An aircraft's fuselage is closed from an upper and a lower shell, bonded together along a level seam. On each side something must back that seam from inside and keep it true while the glue sets.

- It runs from the firewall's rear face, station 274, to station 2262.
- Half width inside the shell: 83 at station 274, 98 at 410, 111 at 570, 120 from 765 to 1365, 113 at 1590, 99 at 1880 and 81 at 2200.
- A cured strip, 0.5 thick and 25 high, lies between this part and the shell.
- Frames cross it, at most 394 apart, and will be slotted to suit.
- Three tail frames, each 6 thick, have nothing else to set their stations: front faces at 1930, 2085 and 2236.
- Launch and landing loads go through the frames and the shell, which bends about the seam's level. This part sees little beyond the pressure of bonding and handling.
- Damp and petrol may reach it.
- Left and right sides are alike. 300 a year.

I make it a flat strip of birch plywood, 6 mm thick and 16 mm wide, lying level in the plane of the seam. In that plane the shell's curve is just an outline, so the laser cuts it directly and nothing has to be bent or sprung into place. A straight batten would have to be forced through a curve that swells from 83 to 120 mm and narrows again.

The outer edge stays 0.7 mm inside the shell: 0.5 for the strip and 0.1 for glue on each of its faces. The 16 mm width lies across the seam's line, which is the direction in which bonding pressure would bow it between frames.

Three notches in the inner edge, 4 mm deep and 6.5 mm wide, take the tail frames and set their stations. That leaves 12 mm of width beside each notch. The strip is the same from both faces, so turned over it fits the other side, and one program serves all 300. It is sealed against damp and fuel.

The model, in build123d:

```python
"""Seam rail, drawn for the right side: x is the station, y is measured from the centre line, and z = 0 is its underside, 3 below the seam."""

import functools
import math
from build123d import *

GLUE = 0.1
MORTISE_PLAY = 0.5
PLY = 6
FIREWALL_PLY = 12
HULL = [(218, 56, 71, 44), (228, 66, 84, 55), (242, 75, 95, 65), (265, 82, 104, 73), (410, 98, 122, 87), (570, 111, 138, 98),
        (765, 120, 146, 112), (900, 120, 146, 121), (1060, 120, 146, 125), (1225, 120, 146, 121), (1365, 120, 146, 115),
        (1460, 118, 146, 111), (1590, 113, 137, 106), (1720, 107, 131, 99), (1880, 99, 125, 87), (2040, 90, 117, 74),
        (2200, 81, 107, 62), (2270, 78, 103, 58)]
FULLNESS, RIM_TURN = 2.3, 8  # the halves are superellipses, cut short at the seam for 3 degrees of draft
STRIP = (25, 0.5)  # height and thickness of the cured glass-epoxy inside the seam, lapping 12 on each shell
FIREWALL = 262
BOOM_FRAME = (1930, PLY)
TAIL_FRAME, FIN_FRAME = (2085, PLY), (2236, PLY)
HALVED_FRAMES, RAIL_NOTCH = (BOOM_FRAME, TAIL_FRAME, FIN_FRAME), 4  # notches in the rails set their stations
RAIL_WIDTH = 16
RAIL_X = (FIREWALL + FIREWALL_PLY, sum(FIN_FRAME) + 20)
RAIL_STATIONS = [RAIL_X[0] + (RAIL_X[1] - RAIL_X[0]) * k / 64 for k in range(65)]


def between(rows, s):
    """A row at station s, on curves that pass through the given rows and never overshoot them."""
    rates = [[(v - u) / (b[0] - a[0]) for u, v in zip(a[1:], b[1:])] for a, b in zip(rows, rows[1:])]
    slopes = [rates[0], *([2 * p * q / (p + q) if p * q > 0 else 0 for p, q in zip(a, b)] for a, b in zip(rates, rates[1:])), rates[-1]]
    k = max(0, min(len(rows) - 2, sum(row[0] <= s for row in rows) - 1))
    h = rows[k + 1][0] - rows[k][0]
    t = (s - rows[k][0]) / h
    return [(1 + 2 * t) * (1 - t) ** 2 * a + t * (1 - t) ** 2 * h * p + t * t * (3 - 2 * t) * b + t * t * (t - 1) * h * q
            for a, b, p, q in zip(rows[k][1:], rows[k + 1][1:], slopes[k], slopes[k + 1])]


@functools.cache
def hull_row(s):
    return between(HULL, s)


def oval(turn):
    c, s = math.cos(math.radians(turn)), math.sin(math.radians(turn))
    r = (abs(c) ** FULLNESS + abs(s) ** FULLNESS) ** (-1 / FULLNESS)
    return r * c, r * s


def hull_inside(s, turn, half):
    """A point inside the upper (1) or lower (-1) half; turn runs from 0 at the right seam to 180 at the left, each 1 past it."""
    wide, high, deep = hull_row(s)
    (y, z), (rim_y, rim_z) = oval(90 + (turn - 90) * (1 - RIM_TURN / 90)), oval(RIM_TURN)
    return Vector(s, wide * y / rim_y, half * (((high if half > 0 else deep) + 1) * (z - rim_z) / (1 - rim_z) - 1))


def hull_normal(s, turn, half):
    along = hull_inside(s + 0.1, turn, half) - hull_inside(s - 0.1, turn, half)
    around = hull_inside(s, turn + 0.1, half) - hull_inside(s, turn - 0.1, half)
    return (along.cross(around) * -half).normalized()


def hull_point(s, turn, half, off):
    """The same point on a surface that lies off further out, at the same station."""
    n = hull_normal(s, turn, half)
    return hull_inside(s, turn, half) + Vector(0, n.Y, n.Z) * (off / (1 - n.X ** 2))


def hull_turn(s, z):
    low, high = 0, 90
    while high - low > 0.001:
        middle = (low + high) / 2
        low, high = (middle, high) if hull_inside(s, middle, 1 if z > 0 else -1).Z / z < 1 else (low, middle)
    return low


def hull_width(s, z):
    return hull_point(s, hull_turn(s, z), 1 if z > 0 else -1, -GLUE).Y


def rail_edge(s):
    return min(hull_width(s, z) for z in (PLY / 2, -PLY / 2)) - STRIP[1] - GLUE


def rail_seat(frame):
    return min(rail_edge(s) for s in (frame[0], sum(frame))) - RAIL_WIDTH + RAIL_NOTCH * (frame in HALVED_FRAMES)


edge = [(s, rail_edge(s)) for s in RAIL_STATIONS]
with BuildPart() as rail:
    with BuildSketch():
        with BuildLine():
            outer = Spline(edge)
            inner = Spline([(s, y - RAIL_WIDTH) for s, y in edge])
            Line(outer @ 0, inner @ 0)
            Line(outer @ 1, inner @ 1)
        make_face()
        for frame in HALVED_FRAMES:
            with Locations((frame[0] + frame[1] / 2, rail_seat(frame))):
                Rectangle(frame[1] + MORTISE_PLAY, RAIL_WIDTH, align=(Align.CENTER, Align.MAX), mode=Mode.SUBTRACT)
    extrude(amount=PLY, dir=(0, 0, 1))

result = rail.part
```
